The upper run of each rubber track rests on one small roller, and this piece holds that roller from one side. Measure from the track's middle plane and from the upper face of the steel top plate of the track frame, on which the piece stands.

- The roller's axis is 71 mm above the plate. An M12 screw comes from outboard through its bearings, and a spacer behind them needs a seat 44 mm outboard.
- The track's guide horns pass up to 29 mm outboard. Its inner face runs 31 mm above the roller's axis.
- The top plate is only 3 mm thick. A brace, 5 mm thick and 50 mm wide, lies on it from 44 mm outboard to the outer track plate, and is welded to that plate's edge and to this piece.
- Loads: 300 N down, 60 mm outboard, and 300 N sideways at the roller's tread.

Mud and water reach everything here. We need 600 a year.

Between the horns at 29 mm and the spacer's seat at 44 mm there are 15 mm. A 12 mm plate fits with 3 mm to spare, and it gives the M12 screw a thread one diameter long, so no nut has to stand beside the horns.

The piece is a flat S355 blank, laser-cut and welded by its straight foot to the top plate and to the brace, which helps the thin top plate to carry the bending moment. It is 40 mm wide and 91 mm high. The top ends 20 mm above the axis, 11 mm short of the track, with corners of 15 mm radius.

The sideways load acts 102 mm above the foot. With the roller's overhang that makes 30.6 + 6.6 = 37 Nm on 40 x 12²/6 = 960 mm³, or 39 MPa. The thread is drilled and tapped after welding, so that weld distortion doesn't tilt the roller.

CAD program (CadQuery, mm):

```python
"""Carrier upright. The origin lies on the roller's axis and y points up, so the foot, on the top plate, is at y = -71."""

import cadquery as cq

CARRIER = (-12, 291)
UPRIGHT_W = 40
UPRIGHT_T = 12
PLATE_TOP = 220

w, foot = UPRIGHT_W / 2, PLATE_TOP - CARRIER[1]

result = (
    cq.Workplane("XY", origin=(0, foot, 0))
    .box(UPRIGHT_W, w - foot, UPRIGHT_T, centered=(True, False, False))
    .edges("|Z and >Y")
    .fillet(15)
    .faces(">Z")
    .workplane(origin=(0, 0, 0))
    .hole(12)  # M12
)
```
